- Keeps air in where the rod of a small air cylinder leaves its housing.
- Groove: 21 mm across and 4.5 mm long. Its front wall has a 16.4 mm hole and its rear wall a 16 mm hole; the seal goes in through one of them.
- Rod: 15.92 mm, hard and polished, sliding both ways at up to 500 mm/s.
- Pressure: from the rear only, 0.05 to 1.0 MPa.
- The whole cylinder must start at 0.05 MPa, with about 25 N to spend on all its seals.
- Oil mist and lithium grease, 5 to 40 °C. A scraper ahead keeps the grit off.
- 50,000 a year.

Pressure comes from one side only, so a lip seal fits: the air itself presses the lips on, and at low pressure they drag little. Nitrile stands the oil and grease, and is soft enough to fold into the closed groove.

Two lips open to the rear round a V 1.6 mm deep. Free, they measure 15.3 mm inside and 21.5 mm outside, so each is bent by about 0.3 mm between rod and groove. They are 0.6 mm thick at their ends.

The heel is 16.1 mm inside and 20.7 mm outside. It touches neither rod nor groove floor when unloaded, and rests against the front wall under pressure. The seal is 4 mm long and leaves 0.5 mm free in the groove.

It is compression moulded, with the mould parting at the lips' end faces.

The part in CadQuery (millimetres):

```python
"""Rod seal. Two lips, with the V between them toward the chamber."""

import cadquery as cq

ROD_D = 16
ROD_SEAL_GROOVE_D = 21
ROD_SEAL_L, ROD_SEAL_HEEL, ROD_SEAL_SPREAD = 4, 2.3, 3.1
ROD_SEAL_V_L, ROD_SEAL_V_ROOT, ROD_SEAL_LIP = 1.6, 0.3, 0.6
ROD_PLAY = 0.12  # in the guide; chrome and anodising leave 0.055 of it


def half_section(*points):
    """A closed outline through (x, diameter) points, to be revolved about X."""
    return cq.Workplane("XY").polyline([(x, d / 2) for x, d in points]).close()


mid = (ROD_D - ROD_PLAY + ROD_SEAL_GROOVE_D) / 2
root, lip = ROD_SEAL_L - ROD_SEAL_V_L, ROD_SEAL_SPREAD - 2 * ROD_SEAL_LIP
result = half_section(
    (0, mid - ROD_SEAL_HEEL), (0, mid + ROD_SEAL_HEEL), (root, mid + ROD_SEAL_HEEL), (ROD_SEAL_L, mid + ROD_SEAL_SPREAD),
    (ROD_SEAL_L, mid + lip), (root, mid + ROD_SEAL_V_ROOT), (root, mid - ROD_SEAL_V_ROOT), (ROD_SEAL_L, mid - lip),
    (ROD_SEAL_L, mid - ROD_SEAL_SPREAD), (root, mid - ROD_SEAL_HEEL),
).revolve(360, (0, 0, 0), (1, 0, 0))
```
